At the far end from the motor, our belt axis turns its belt round an idler. The belt is HTD 5M, 15 mm wide, with its teeth inward. A 15-tooth pulley drives it, and both runs must lie parallel to the travel.

The idler turns on a fixed upright 6 mm axle, on two 686 bearings (6 × 13 × 5 mm). A 9 mm sleeve between their inner rings sets them 19 mm apart over their outer faces. The yoke's jaws around the pulley are 22.15 mm apart.

Two sheet flanges keep the belt on. They are 1 mm thick, 17 mm in the bore and 28 mm outside, and have to be fixed to your part with their outer faces 19 mm apart.

Belt pull is 2 × 137 = 274 N, at up to 800 rpm. The part works in filtered room air at 0 to 40 °C and must not shed rust. Plan for 600 a year.

Parallel runs need the same pitch circle as the driving pulley, hence 15 teeth. The body is turned from C45, its teeth are milled, and nickel plating keeps rust off.

The teeth are 17 mm long between the flanges, which leaves the 15 mm belt 1 mm a side. At both ends the hub drops to 16.9 mm, below the 18.3 mm tooth roots, so the cutter runs straight out. This is why the flanges are separate. A thin rim 0.5 mm high is rolled over each of them, and about 1 mm remains to the yoke's jaws.

The outer rings turn with the pulley and would creep in a loose seat, so the seats are bored to 12.99 mm for a light press. Each is 5 mm deep. The 11.5 mm bore between them leaves shoulders that touch the outer rings alone and match the 9 mm sleeve. The thinnest wall, under the flanges, is (16.9 − 12.99)/2 = 2 mm.

The part in FreeCAD (millimetres):

```python
"""Idler pulley."""

import FreeCAD as App
import Part
from FreeCAD import Vector
from math import pi, sqrt

PRESS = 0.02
BEARINGS = {"683": (3, 7, 3), "686": (6, 13, 5), "698": (8, 19, 6), "6801": (12, 21, 5)}
SHOULDERS = {"683": 5.5, "686": 11.5, "6801": 18.5}  # the bore behind each outer ring
BELT_PITCH = 5
CORD_OFFSET = 0.57
TOOTH_SINK = 0.6
GAP_R = 1.6
TIP_R = 0.4
TEETH = 15
LEAD = TEETH * BELT_PITCH
PULLEY_R = LEAD / (2 * pi) - CORD_OFFSET
PULLEY_L = 19
PULLEY_HUB_D = 17
PULLEY_FLANGE_T = 1
PULLEY_SEAT_D = PULLEY_HUB_D - 0.1
PULLEY_RIM_D, PULLEY_RIM_H, PULLEY_RIM_R = (15.6, 18), 0.5, 0.4  # the hub's rim, rolled over the flange
X, Z = Vector(1, 0, 0), Vector(0, 0, 1)


def pulley_section():
    pitch = 360 / TEETH
    root = PULLEY_R - TOOTH_SINK  # centre of the gap's round bottom
    # centre of the tip rounding, tangent to the flank and to the outer circle
    tip_v = GAP_R + TIP_R
    tip_u = sqrt((PULLEY_R - TIP_R) ** 2 - tip_v**2)
    scale = PULLEY_R / (PULLEY_R - TIP_R)
    end_u, end_v = tip_u * scale, tip_v * scale
    # middle of the tip rounding
    du, dv = tip_u / (PULLEY_R - TIP_R), tip_v / (PULLEY_R - TIP_R) - 1
    length = sqrt(du**2 + dv**2)
    mid_u, mid_v = tip_u + TIP_R * du / length, tip_v + TIP_R * dv / length

    edges = []
    for i in range(TEETH):
        turn = App.Rotation(Z, 90 + i * pitch)
        following = App.Rotation(Z, 90 + (i + 1) % TEETH * pitch)
        middle = App.Rotation(Z, 90 + (i + 0.5) * pitch)

        def at(u, v):
            return turn.multVec(Vector(u, v, 0))

        edges += [
            Part.Arc(at(end_u, -end_v), at(mid_u, -mid_v), at(tip_u, -GAP_R)).toShape(),
            Part.LineSegment(at(tip_u, -GAP_R), at(root, -GAP_R)).toShape(),
            Part.Arc(at(root, -GAP_R), at(root - GAP_R, 0), at(root, GAP_R)).toShape(),
            Part.LineSegment(at(root, GAP_R), at(tip_u, GAP_R)).toShape(),
            Part.Arc(at(tip_u, GAP_R), at(mid_u, mid_v), at(end_u, end_v)).toShape(),
            Part.Arc(
                at(end_u, end_v),
                middle.multVec(Vector(PULLEY_R, 0, 0)),
                following.multVec(Vector(end_u, -end_v, 0)),
            ).toShape(),
        ]
    return Part.Face(Part.Wire(edges))


def pulley_body():
    bore, head = (d / 2 for d in PULLEY_RIM_D)
    rim = Part.makeCylinder(head, PULLEY_RIM_H).cut(Part.makeCylinder(bore, PULLEY_RIM_H))
    rim = rim.makeFillet(PULLEY_RIM_R, [e for e in rim.Edges if e.CenterOfMass.z > PULLEY_RIM_H - 0.01])

    teeth = pulley_section().extrude(Z * (PULLEY_L - 2 * PULLEY_FLANGE_T))
    teeth.translate(Z * PULLEY_FLANGE_T)
    hub = Part.makeCylinder(PULLEY_SEAT_D / 2, PULLEY_L)
    rims = [rim.rotated(Vector(0, 0, 0), X, 180), rim.translated(Z * PULLEY_L)]
    return hub.multiFuse([teeth, *rims]).removeSplitter()


_, seat, width = BEARINGS["686"]
seat_r = (seat - PRESS / 2) / 2
pulley = pulley_body()
pulley = pulley.cut(Part.makeCylinder(SHOULDERS["686"] / 2, PULLEY_L))
pulley = pulley.cut(Part.makeCylinder(seat_r, width))
pulley = pulley.cut(Part.makeCylinder(seat_r, width, Vector(0, 0, PULLEY_L - width)))

result = pulley.removeSplitter()
Part.show(result)
```
